A cabinet door is held shut by a cam on the spindle of its swing handle. Datum: the spindle's axis and its shoulder.

1. The spindle ends in an 8 mm square, 4 long, tapped M5 for a screw that holds the cam against the shoulder.
2. A quarter turn brings the cam behind the edge of a post's folded strip, 47 to 48.5 from the axis. With the door fully shut, this edge is level with the shoulder.
3. Before that, the door stands 0.7 mm proud on its rubber bumpers, and the cam must draw it in.
4. The door may be hung on either side, so the cam may arrive from either direction.
5. Inside the post there is room to 85 from the axis.
6. It resists a 200 N pull on the locked door.

Dry indoor use, bare hands nearby. 1,000 a year.

The pull bends the cam where its square hole weakens it. There, 200 N at 44.4 mm makes 8.9 N m on two strips totalling 19.8 mm wide. At 4.76 mm thick, less the bevel on the rim, they have about 45 mm³ and see about 200 MPa; a 3 mm cam would reach about 300 even without a bevel and yield, since S235 steel holds 235.

This thickness also exceeds the 4 mm drive, so the screw clamps the cam and not the spindle's end. The hole is 8.2 mm square.

The cam is 28 mm wide and reaches 58 from the axis. A bevel of 20 degrees, 2.5 mm high, runs round the whole rim, so it rides up behind the strip from either direction with ample height for the 0.7 mm. It takes 6.9 mm of the tip, and the flat still reaches 51 mm, past the strip.

Laser cutting gives the outline, grinding the bevel. Tumbling takes off the sharp edges and zinc protects the steel.

The part in FreeCAD (millimetres):

```python
"""Door cam. Its bevelled rim rides up behind the post and draws the door on to its bumpers."""

from math import radians, tan

import FreeCAD as App
import Part
from FreeCAD import Vector

CAM_T = 4.76
CAM_SQUARE = 8
DOOR_CAM = (58, 28)
RAMP_H, RAMP_ANGLE = 2.5, 20  # the door cam's lead-in


def profile(points):
    """Face in the XZ plane through the given (x, z) points."""
    pts = [Vector(x, 0, z) for x, z in points]
    return Part.Face(Part.makePolygon(pts + [pts[0]]))


def cam(length, width):
    r = width / 2
    reach = length - r
    top = r - RAMP_H / tan(radians(RAMP_ANGLE))

    # straight middle, with the ramp along both sides
    body = profile(
        [(-r, -CAM_T), (r, -CAM_T), (r, -RAMP_H), (top, 0), (-top, 0), (-r, -RAMP_H)]
    ).extrude(Vector(0, reach, 0))

    # half-round end, with the ramp around it
    end = profile(
        [(0, -CAM_T), (r, -CAM_T), (r, -RAMP_H), (top, 0), (0, 0)]
    ).revolve(Vector(0, 0, 0), Vector(0, 0, 1), 180)

    side = CAM_SQUARE + 0.2
    square = Part.makeBox(side, side, CAM_T, Vector(-side / 2, -side / 2, -CAM_T))
    return (
        body.fuse(end.translated(Vector(0, reach, 0)))
        .fuse(end.rotated(Vector(0, 0, 0), Vector(0, 0, 1), 180))
        .cut(square)
        .removeSplitter()
    )


result = cam(*DOOR_CAM)
Part.show(result)
```
